- A pair of these anchors the rear end of an electric actuator to a frame rail. The actuator lifts a mower's cutting deck.
- Datum: the axis of the actuator's rear pin, 10 mm in diameter, lying across the machine.
- Rail: steel tube 30 mm wide with 4 mm corner radii. Its top face is 26 mm below the datum, and the pin is centred over it.
- Actuator eye: 13 mm wide, on the rail's centre line, 10 mm radius. Its gear case begins 34 mm ahead of the pin.
- Motion: the actuator points forward, and swings between 7 and 10 degrees above level.
- Load: 2,000 N peak per actuator, so 1,000 N on each lug, pushing rearward and slightly down.
- Rain and clippings.
- Four per mower, 2,400 a year.

The rail decides the thickness. Between its corner radii the top is flat for 22 mm. The 13 mm eye needs a gap of 14 mm, which leaves 4 mm for each lug. Thicker ones would stand on the curve.

The push acts 26 mm above the rail: 1,000 N × 26 mm = 26 N m at the foot. The foot is therefore long and lies mostly behind the pin, where the push presses it down: about 34 mm to the rear and 12 mm to the front. Its corners are rounded by 2 mm, so 42 mm of it stands on the rail. Over 42 x 4 mm the bending stress is about 22 MPa, under a tenth of S235's yield strength. The short front also stays clear of the gear case.

The eye has a 12 mm radius round a 10.3 mm hole, which gives the pin 0.3 mm of play. The sides run straight from eye to foot, so the outline has no inner corners. S235 plate, laser cut, welds readily to the rail.

CAD program (FreeCAD, mm):

```python
"""Actuator lug, drawn lying flat: the pin's axis is z, +x is to the mower's rear and +y is up."""

import math
import FreeCAD as App
import Part
from FreeCAD import Vector

RAIL_TOP = 315
LINK_PIN_D = 10
PIN_PLAY = 0.3
ANCHOR_Z = 341
ANCHOR_T = 4
ANCHOR_EYE = 12


def turned(radius, degrees, centre):
    return Vector(centre[0] + radius * math.cos(math.radians(degrees)), centre[1] + radius * math.sin(math.radians(degrees)), 0)


def tangents(circles):
    """Outward directions of the straight runs of a band round circles (x, y, r), listed anticlockwise."""
    pairs = zip(circles, [*circles[1:], circles[0]])
    return [math.degrees(math.atan2(b[1] - a[1], b[0] - a[0]) - math.acos((a[2] - b[2]) / math.dist(a[:2], b[:2]))) for a, b in pairs]


def band_face(circles):
    """The face inside a band that lies round circles."""
    ways = tangents(circles)
    edges = []
    for k, (x, y, r) in enumerate(circles):
        after = circles[(k + 1) % len(circles)]
        sweep = (ways[k] - ways[k - 1]) % 360
        start = turned(r, ways[k - 1], (x, y))
        middle = turned(r, ways[k - 1] + sweep / 2, (x, y))
        end = turned(r, ways[k], (x, y))
        edges.append(Part.Arc(start, middle, end).toShape())
        edges.append(Part.LineSegment(end, turned(after[2], ways[k], after)).toShape())
    return Part.Face(Part.Wire(edges))


foot = RAIL_TOP - ANCHOR_Z
lug = band_face([(0, 0, ANCHOR_EYE), (-10, foot + 2, 2), (32, foot + 2, 2)]).extrude(Vector(0, 0, ANCHOR_T))
lug = lug.cut(Part.makeCylinder((LINK_PIN_D + PIN_PLAY) / 2, ANCHOR_T))

result = lug
Part.show(result)
```
